We need the bearing housing for the joint that lets the front half of a robotic mower roll ±15° against the rear half. Take the inside face of the rear module's front wall as zero, forward positive.

- The plastic wall is 7.5 mm thick, with a 55.2 mm bore and four 5.5 mm holes on a 68 mm circle at 45°. M5 x 16 screws come from outside, each over a 1 mm seal. An O-ring of 2.5 mm cord sits in a 59 mm counterbore at the wall's outer face.
- Two plain bushes go in, 44 mm outside, with 28 mm sleeves and flanges 52 mm across and 2 mm thick. The flanges' outer faces lie at +31 and -33.
- A 40 mm tube turns in them, with another 2.5 mm O-ring between the sleeves.

Worst load: 95 N m of bending when the mower is held up by its rear half. The front end stands in rain and hose water. 3,000 a year.

Both bushes must share one axis, or the tube binds. So the housing is one turned piece of 6061-T6 whose 44 mm bore is cut through in one pass. It is anodised for the wet.

The flanges' positions make it 60 mm long. That leaves 4 mm between the sleeves for the O-ring, which is squeezed from 2.5 to about 2 mm against the tube.

The outside is 55 mm, which leaves a 5.5 mm wall and a smooth face for the wall's O-ring. That ring is slipped on from outside once the housing is in, and a 2 mm long taper at the front leads it on.

An 80 mm flange, 8 mm thick, bears on the inside of the wall. It stands close to the middle of the two bushes, so they load it evenly. The screws reach 7.5 mm into its four M5 threads. At 95 N m each screw on the pulled side takes 95,000/(2 x 48) = 990 N, which is light for an M5.

The part in CadQuery (millimetres):

```python
"""Neck housing. It lies along z with its front toward -z; the inside face of the wall, the brief's zero, is at z = -52."""

import math
import cadquery as cq


def circle_of(count, radius, start=45):
    turns = [math.radians(start + 360 * k / count) for k in range(count)]
    return [(radius * math.cos(t), radius * math.sin(t)) for t in turns]


NECK_SEAT = -52
HOUSING_SCREWS = circle_of(4, 34)
NECK_HOUSING_TURNED = ((22.5, -81), (26.9, -81), (27.5, -79), (27.5, NECK_SEAT), (40, NECK_SEAT), (40, NECK_SEAT + 8), (27.5, NECK_SEAT + 8), (27.5, -21), (22.5, -21), (22, -21.5), (22, -80.5))


def make_neck_housing():
    holes = (
        cq.Workplane("XY", origin=(0, 0, NECK_SEAT))
        .pushPoints(HOUSING_SCREWS)
        .circle(5 / 2)
        .extrude(8)
    )
    return (
        cq.Workplane("XZ")
        .polyline(NECK_HOUSING_TURNED)
        .close()
        .revolve(360, (0, 0, 0), (0, 1, 0))
        .cut(holes)
    )


result = make_neck_housing()
```
